A chain housing hangs on the side of our vehicle's frame, and this plate is what it hangs by. The frame offers two upright pillars, 50 mm wide and 32 mm thick, with centrelines 104 mm apart and outer faces flush. Each has three 9 mm holes on its centreline, 37 mm apart, and a reamed 10 mm hole 18.5 mm above the lowest. Heights count from the lowest holes.

The housing is a welded aluminium box, 160 mm wide over its two 16 mm side walls. These walls meet the plate's outer face from 17 mm below the datum to 111 mm above it. The housing must come off for repair and go back in exactly the same place.

The drives twist the joint with 800 N m, reversing, about the vehicle's long axis. A hard landing adds 2.55 kN upward, 214 mm outboard of the plate. Wet and muddy. Twenty a year.

The plate is welded to the housing and screwed to the pillars, so it must be weldable and thick enough to hold threads. I choose 12 mm 6061-T6, laser-cut to 176 x 135 mm. The width leaves 8 mm outside each housing wall for a fillet weld.

Six M8 threads match the pillars' holes, so screws go in from the frame side and no nuts are needed inside the housing. At the pillars' faces, 12 mm further in, the moment is 800 + 2,550 x 0.226 = 1,380 N m. The landing presses the plate's top against the pillars and pulls its bottom away. Taken about the plate's upper edge, the lowest screws each see 4.0 kN. Over 12 mm of thread that is about 15 MPa of shear.

Screws in clearance holes would creep under reversing load. Two 10 mm dowels therefore locate the housing, in holes reamed together with the pillars. Threads and dowel holes are cut after welding, because the weld's heat moves the plate.

CAD program (CadQuery, mm):

```python
"""Mount plate. y runs up from its lower edge, 25 mm below the lowest holes; z = 0 on the pillars' faces, and the housing is on the far side.
MOUNT_Z, MOUNT_BOLT_Z and MOUNT_DOWEL_Z are heights over the ground; the lowest holes are at 720."""

import cadquery as cq

DOWEL_HOLE = 9.98
MOUNT_T = 12
MOUNT_W = 176
MOUNT_Z = (695, 830)
MOUNT_BOLT_Z = (720, 757, 794)
MOUNT_DOWEL_Z = 738.5
PILLAR_Y = 52

MOUNT_BOLTS = [(y, z - MOUNT_Z[0]) for y in (-PILLAR_Y, PILLAR_Y) for z in MOUNT_BOLT_Z]
MOUNT_DOWELS = [(y, MOUNT_DOWEL_Z - MOUNT_Z[0]) for y in (-PILLAR_Y, PILLAR_Y)]

plate = (
    cq.Workplane("XY")
    .box(MOUNT_W, MOUNT_Z[1] - MOUNT_Z[0], MOUNT_T, centered=(True, False, False))
    .edges("|Z")
    .fillet(4)
    .faces(">Z")
    .workplane(origin=(0, 0, MOUNT_T))
    .pushPoints(MOUNT_BOLTS)
    .hole(8)
    .faces(">Z")
    .workplane(origin=(0, 0, MOUNT_T))
    .pushPoints(MOUNT_DOWELS)
    .hole(DOWEL_HOLE)
)

result = plate
```
